Solid-timber doors on our sideboard want to cup, and each needs two stiffeners across its back. That makes 4,000 a year.

The door board is 407.75 mm wide and 15 mm thick, with upright grain. It grows and shrinks about 0.7% in width over the year, so the stiffener must not be glued to it. The board has 2.8 mm pilot holes, 12 mm deep, 75 mm either side of its centre line. At the same height, a hinge cup's flange begins 166 mm from the centre line on one side. The pull's screws are on the other side at other heights.

Dinner plates stand behind the shut door. They need 300 mm, and there is 363 mm between the door's back and the cabinet's. People reach past the stiffener with crockery in their hands.

A stiffener works by its depth, so I use a 25 x 25 mm bar of mahogany with the grain along it, across the door's grain. It leaves 338 mm for plates. At 300 mm long it stops 16 mm short of the hinge.

Two screws hold it, 150 mm apart, with no glue. The board moves about 1 mm between them over the year, more than the play in the 4.5 mm holes, so the screws must give a little; that is to be tested. Between them the door stays flat; the outer 129 mm on each side can still curl a little, which I accept.

A 30 mm screw through the full 25 mm would enter the board by only about 5 mm. I counterbore 12 mm wide and 6 mm deep, and countersink the holes at the bottom. The screw then bites 11.5 mm into the board, just short of the pilot's end, and its head is out of the way.

The ends are sawn at 45 degrees and the long edges rounded to 1.5 mm, so crockery and sleeves slide off. The bar is planed and eased first, then sawn, then bored.

The part in CadQuery (millimetres):

```python
"""Batten."""

import math

import cadquery as cq

EASE_R = 1.5
BATTEN_L, BATTEN, BATTEN_BEVEL, BATTEN_SCREW_X, COUNTERBORE_D = 300, 25, 45, 75, 12
COUNTERBORE_DEPTH = 6
SCREW_D = 4
CLEAR_D = 4.5
SUNK = 0.5
SINK_D = 2 * (SCREW_D + SUNK)
SIDES = (-1, 1)

half = BATTEN_L / 2
half_top = half - BATTEN / math.tan(math.radians(BATTEN_BEVEL))
screws = [(0, s * BATTEN_SCREW_X) for s in SIDES]

result = (
    cq.Workplane("XY")
    .polyline([(-half, 0), (half, 0), (half_top, BATTEN), (-half_top, BATTEN)])
    .close()
    .extrude(BATTEN / 2, both=True)
    .edges("|X")
    .fillet(EASE_R)
    .copyWorkplane(cq.Workplane("ZX", origin=(0, BATTEN, 0)))
    .pushPoints(screws)
    .hole(COUNTERBORE_D, COUNTERBORE_DEPTH)
    .copyWorkplane(cq.Workplane("ZX", origin=(0, BATTEN - COUNTERBORE_DEPTH, 0)))
    .pushPoints(screws)
    .cskHole(CLEAR_D, SINK_D, 90)
)
```
